A cargo basket is made of two halves that meet at a split. In each half, one U-shaped member serves as floor frame and a second, identical one as top rail. That makes 48,000 a year.

Datum: the split, and the basket's fore-and-aft centreline. The U's outer faces lie 630 mm from the split and 272 mm either side of the centreline. Its open ends stop 0.5 mm short of the split. A mesh panel rests on it, with edges 618 mm out and 260 mm to each side, and corners cut back 32 mm at 45 degrees.

One leg holds a round spigot, 17.2 mm in diameter and 16 mm deep, plug welded at mid-depth. The other leg receives a 15 mm spigot with at least 1 mm all round.

As top rail, it takes 500 N sideways from a strap, midway along a 540 mm run held at both ends. It stays outdoors in road salt.

The spigots want a bore just over 17.2 mm. Square tube of 20 x 1.2 mm has 17.6 mm, and its flat faces suit the mesh and the welds. Under the strap it sees 500 x 540/4 = 67 N m. On a section modulus of 0.50 cm³ that is 136 MPa, which mild steel S235 carries.

Each U is one length of tube with two bends, so there are no corner joints to weld. The bends have a centreline radius of 60 mm, three times the tube's width, which a rotary draw bender makes over a mandrel. That radius also brings the tube under the panel's cut corners, whose edge lands near the middle of its width.

A 6 mm hole in the outer wall of one leg, 8 mm from its end, takes the plug weld. The other leg has none, because the opposite half's spigot enters there. The tube is powder coated after welding.

The part in FreeCAD (millimetres):

```python
"""Frame tube. The U that serves as floor frame and as top rail."""

import math

import FreeCAD as App
import Part
from FreeCAD import Vector

HALF, WIDTH = 630, 544  # over the tubes
SPLIT = 0.5  # each half stops short of the middle, so that the tubes' ends don't butt before the halves are bolted tight
TUBE, TUBE_CORNER, BEND_R = 20, 2.5, 60
TUBE_WALL = 1.2
SPIGOT_BUTT_L = 16
PLUG_HOLE, PLUG_AT = 6, SPIGOT_BUTT_L / 2  # filled by the plug weld that holds a spigot

X_AXIS, Y_AXIS, Z_AXIS = Vector(1, 0, 0), Vector(0, 1, 0), Vector(0, 0, 1)


def rounded_square(size, corner):
    half = size / 2
    flat = half - corner
    mid = flat + corner * math.sqrt(0.5)
    side = Part.LineSegment(Vector(0, -flat, -half), Vector(0, flat, -half)).toShape()
    arc = Part.Arc(Vector(0, flat, -half), Vector(0, mid, -mid), Vector(0, half, -flat)).toShape()
    return Part.Face(Part.Wire([edge.rotated(Vector(), X_AXIS, 90 * i) for i in range(4) for edge in (side, arc)]))


def tube_section(size=TUBE, wall=TUBE_WALL, corner=TUBE_CORNER):
    bore = size - 2 * wall
    outer = rounded_square(size, corner)
    inner = rounded_square(bore, corner - wall)
    return outer.cut(inner).Faces[0]


x, y = HALF - TUBE / 2, (WIDTH - TUBE) / 2
section = tube_section()
leg = section.translated(Vector(SPLIT, -y, 0)).extrude(Vector(x - BEND_R - SPLIT, 0, 0))
bend = section.translated(Vector(x - BEND_R, -y, 0)).revolve(Vector(x - BEND_R, -y + BEND_R, 0), Z_AXIS, 90)
cross = (
    section.rotated(Vector(), Z_AXIS, 90)
    .translated(Vector(x, -y + BEND_R, 0))
    .extrude(Vector(0, 2 * (y - BEND_R), 0))
)
frame = leg.multiFuse([bend, cross, bend.mirror(Vector(), Y_AXIS), leg.mirror(Vector(), Y_AXIS)])

plug_hole = Part.makeCylinder(PLUG_HOLE / 2, TUBE_WALL, Vector(SPLIT + PLUG_AT, -WIDTH / 2, 0), Y_AXIS)

result = frame.cut(plug_hole).removeSplitter()
Part.show(result)
```
